Valves for ultrapure chemicals leave the cleanroom with open tube ends. Each end needs a cover that keeps it clean and unmarked until the installer removes it. Distances are from the end's tip.

- End: a smooth plastic nose, 28 mm across and 22 long, bevelled at its tip, with a 22.2 mm bore.
- At 22 mm a shoulder of 33.5 mm begins, followed by a thread.
- Pushed on and pulled off by a gloved hand, without tools, and it must not fall off in its bag.
- No loose particles, no adhesive.
- 12,000 a year.

Soft LDPE will not mark the nose, and at 12,000 a year a mould is justified.

The cap is a closed sleeve with 1 mm of wall. It reaches 21.5 mm along the nose, so it covers the sealing surface and stops 0.5 mm short of the shoulder. It widens towards its mouth, which makes it easy to start.

A sleeve that is tight all round would depend on an exact diameter. Instead three ribs, 1 mm thick and 9 mm long, stand about 0.2 mm into the nose's outline. They grip, and the thin sleeve gives between them. A flange at the closed end, 33.5 mm across and 3 mm thick, gives gloved fingers something to pull.

The part in FreeCAD (millimetres):

```python
"""Shipping cap. z = 0 lies on the nose's tip."""

import math

import FreeCAD as App
import Part
from FreeCAD import Vector

DRAFT = 1
NOSE_D = 28
CAP_L, CAP_WALL, CAP_MOUTH_D, CAP_FLANGE_D, CAP_FLANGE_T = 22.5, 1, 32.5, 33.5, 3
CAP_RIB_L, CAP_GRIP = 9, 0.3


def outline(*points):
    """A closed figure in the XZ plane."""
    corners = [Vector(x, 0, z) for x, z in points]
    return Part.Face(Part.makePolygon(corners + corners[:1]))


def ribs(z, inner, outer, height, count, thick):
    """Radial ribs that stand on the level z, or hang from it."""
    def section(level, inset):
        x1, x2, y = inner + inset, outer - inset, thick / 2 - inset
        return Part.makePolygon([Vector(x1, -y, level), Vector(x2, -y, level), Vector(x2, y, level),
                                 Vector(x1, y, level), Vector(x1, -y, level)])

    inset = abs(height) * math.tan(math.radians(DRAFT))
    rib = Part.makeLoft([section(z, 0), section(z + height, inset)], True, True)
    return [rib.rotated(Vector(0, 0, 0), Vector(0, 0, 1), i * 360 / count) for i in range(count)]


r, mouth, flange_z = NOSE_D / 2, CAP_WALL - CAP_L, CAP_WALL - CAP_FLANGE_T
profile = outline((0, 0), (r, 0), (CAP_MOUTH_D / 2 - CAP_WALL, mouth), (CAP_MOUTH_D / 2, mouth), (r + CAP_WALL, flange_z),
                  (CAP_FLANGE_D / 2, flange_z), (CAP_FLANGE_D / 2, CAP_WALL), (0, CAP_WALL))
cap = profile.revolve(Vector(0, 0, 0), Vector(0, 0, 1), 360)
rim = [e for e in cap.Edges
       if isinstance(e.Curve, Part.Circle) and abs(e.Curve.Radius - CAP_FLANGE_D / 2) < 1e-6]
cap = cap.makeFillet(0.6, rim)
# Three ribs grip the nose, and the thin sleeve gives between them
cap = cap.multiFuse(ribs(0, r - CAP_GRIP, r + 0.9, -CAP_RIB_L, 3, 1)).removeSplitter()

result = cap
Part.show(result)
```
